Lid for the wiring bay on top of a cabinet, 200 a year, removable for service. Its front is the control fascia. Datum: centre of the top front edge; x right, y back, z up.

- Bay walls: x ±524, y 27.5 and 648. M4 nuts under the lid at x ±513, y 175 and 600. Doors end at z -48.
- Hinge plates, already fitted, fill x ±(462 to 513), y 2 to 45, less the corner outside a line from (497, 2) to (462, 29). They adjust by 1 mm.
- Press-in M5 earth stud: (200, 500).
- Mains inlet flange on the rear bay wall: 70 x 30.5 at x 380, z -29.
- Panel centre: x 343, z -22.5. From there: displays 37.6 x 19 at x -44 and -3; oval keys 12 x 9 at (33, 0), (49, 0), (49, ±11.5), (65, 0); 3 mm lamps at (-90, ±9); press-in M3 standoffs at (-102, 0), (28, -13), (68, 13), (103, 0).

A lid that drops on from above can be a single folded pan: 1.0 mm 304 stainless, laser cut and bent. Its corners are drawn open, but are welded shut and dressed. At 1051 mm wide it has 0.5 mm of play on each side of the bay. All four legs are 45 mm deep, which leaves 3 mm above the doors.

The front leg is the fascia. I return it 25.5 mm underneath, so that it closes the bay to within 2 mm of the front wall. This lip has to pass the hinge plates on the way down, so it is notched at both ends along their sloping outline, about 2 mm clear, which covers their adjustment. Outside the plates the notches run on to the ends of the lid, so there 11.5 mm beside each plate stays open underneath.

The rear leg has a 74 mm wide notch, open at the bottom, that slips over the mains inlet's flange.

Openings for displays and keys are 0.8 mm larger than the parts, those for the lamps 0.6 mm. The standoffs press into 4.2 mm holes and the earth stud into a 5 mm hole. Four 5.5 mm holes give the M4 screws room to find their nuts.

The part in FreeCAD (millimetres):

```python
"""Cover. Its front leg is the fascia, returned underneath to close the wiring bay."""

import math

import FreeCAD as App
import Part
from FreeCAD import Vector

WIDTH, DEPTH, HEIGHT = 1050, 650, 1900
FASCIA = 45
SHEET = 1
RELIEF = 2.5
CORNER_GAP = 0.5
FRAME_Y = 27.5
COVER_PLAY = 0.5
COVER_SCREW_X = 513
COVER_SCREW_Y = (175, 600)
PIVOT_X = 505
PANEL_X = 343
DISPLAY, DISPLAYS = (37.6, 19, 8), [(-44, 0), (-3, 0)]
KEY_W, KEY_H, KEYS = 12, 9, [(33, 0), (49, 11.5), (49, 0), (49, -11.5), (65, 0)]
LAMP_D, LAMPS = 3, [(-90, 9), (-90, -9)]
STANDOFFS = [(-102, 0), (28, -13), (68, 13), (103, 0)]
MAINS_X, MAINS_Z, MAINS_CUT, MAINS_SCREWS = 380, 1871, (47.5, 27.5), 60  # IEC 60320 C14 module
BOND_AT = (200, 500)
CLEAR = {3: 3.4, 4: 4.5, 5: 5.5, 8: 9}
CLINCH = {3: (4.2, 6.3, 1.5), 4: (5.4, 7.9, 2)}  # shank, body and height of self-clinching nuts
SIDES = (-1, 1)

LENGTH = WIDTH + 2 * COVER_PLAY
BEND = 2 * SHEET  # outer bend radius
END_GAP = SHEET + CORNER_GAP
X, Y, Z = Vector(1, 0, 0), Vector(0, 1, 0), Vector(0, 0, 1)


def section(corners, length):
    """A bar along x, centred on x = 0, from square corners given as (y, z, radius)."""
    points = [Vector(-length / 2, y, z) for y, z, _ in corners]
    bends = []
    for i, point in enumerate(points):
        radius = corners[i][2]
        back = (points[i - 1] - point).normalize() * radius
        ahead = (points[(i + 1) % len(points)] - point).normalize() * radius
        middle = point + (back + ahead) * (1 - math.sqrt(0.5))
        bends.append((point + back, middle, point + ahead))
    edges = []
    for i, (start, middle, stop) in enumerate(bends):
        edges.append(Part.LineSegment(bends[i - 1][2], start).toShape())
        if corners[i][2]:
            edges.append(Part.Arc(start, middle, stop).toShape())
    return Part.Face(Part.Wire(edges)).extrude(X * length)


def leg(run):
    """A plain leg along x with its bend, its outer face on y = 0."""
    return section(
        [
            (-RELIEF, 0, 0),
            (0, 0, BEND),
            (0, -FASCIA, 0),
            (-SHEET, -FASCIA, 0),
            (-SHEET, -SHEET, BEND - SHEET),
            (-RELIEF, -SHEET, 0),
        ],
        run - 2 * END_GAP,
    )


# the fascia and its return
front = section(
    [
        (RELIEF, 0, 0),
        (0, 0, BEND),
        (0, -FASCIA, BEND),
        (FRAME_Y - 2, -FASCIA, 0),
        (FRAME_Y - 2, SHEET - FASCIA, 0),
        (SHEET, SHEET - FASCIA, BEND - SHEET),
        (SHEET, -SHEET, BEND - SHEET),
        (RELIEF, -SHEET, 0),
    ],
    LENGTH - 2 * END_GAP,
)
back = leg(LENGTH).translated(Vector(0, DEPTH, 0))
ends = [
    leg(DEPTH)
    .rotated(Vector(), Z, -90 * side)
    .translated(Vector(side * LENGTH / 2, DEPTH / 2, 0))
    for side in SIDES
]

# a sheet with a leg on each of its four edges and relieved corners
reliefs = [
    Part.makeBox(
        2 * RELIEF,
        2 * RELIEF,
        2 * RELIEF,
        Vector(side * LENGTH / 2 - RELIEF, y - RELIEF, -RELIEF),
    )
    for side in SIDES
    for y in (0, DEPTH)
]
sheet = Part.makeBox(
    LENGTH - 4 * SHEET,
    DEPTH - 4 * SHEET,
    SHEET,
    Vector(2 * SHEET - LENGTH / 2, 2 * SHEET, -SHEET),
)
cover = sheet.multiFuse([front, back, *ends]).cut(reliefs).removeSplitter()

# notches that let the return pass the top hinge plates
outline = [(30, 0), (30, FRAME_Y), (-44, FRAME_Y), (-14, 4), (-14, 0), (30, 0)]
notch = Part.Face(
    Part.makePolygon([Vector(PIVOT_X + x, y, -FASCIA) for x, y in outline])
).extrude(Z * (2 * SHEET))
cover = cover.cut([notch, notch.mirror(Vector(), X)])

holes = [
    Part.makeCylinder(CLEAR[5] / 2, SHEET, Vector(side * COVER_SCREW_X, y, -SHEET))
    for side in SIDES
    for y in COVER_SCREW_Y
]
holes.append(Part.makeCylinder(5 / 2, SHEET, Vector(*BOND_AT, -SHEET)))
cover = cover.cut(holes)

mains_w, mains_h = MAINS_SCREWS + 14, MAINS_CUT[1] + 7
mains = Part.makeBox(
    mains_w,
    4 * SHEET,
    mains_h,
    Vector(MAINS_X - mains_w / 2, DEPTH - 2 * SHEET, MAINS_Z - HEIGHT - mains_h / 2),
)


def slot(width, height):
    """A slot along x through the fascia, centred on the origin."""
    r = height / 2
    a = width / 2 - r
    edges = [
        Part.LineSegment(Vector(-a, 0, -r), Vector(a, 0, -r)),
        Part.Arc(Vector(a, 0, -r), Vector(a + r, 0, 0), Vector(a, 0, r)),
        Part.LineSegment(Vector(a, 0, r), Vector(-a, 0, r)),
        Part.Arc(Vector(-a, 0, r), Vector(-a - r, 0, 0), Vector(-a, 0, -r)),
    ]
    return Part.Face(Part.Wire([edge.toShape() for edge in edges])).extrude(Y * SHEET)


display_w, display_h = DISPLAY[0] + 0.8, DISPLAY[1] + 0.8
window = Part.makeBox(display_w, SHEET, display_h, Vector(-display_w / 2, 0, -display_h / 2))
key = slot(KEY_W + 0.8, KEY_H + 0.8)
lamp = Part.makeCylinder(LAMP_D / 2 + 0.3, SHEET, Vector(), Y)
standoff = Part.makeCylinder(CLINCH[3][0] / 2, SHEET, Vector(), Y)
panel_openings = [
    opening.translated(Vector(PANEL_X + x, 0, z - FASCIA / 2))
    for opening, places in (
        (window, DISPLAYS),
        (key, KEYS),
        (lamp, LAMPS),
        (standoff, STANDOFFS),
    )
    for x, z in places
]

result = cover.cut(mains).cut(panel_openings).removeSplitter()
Part.show(result)
```
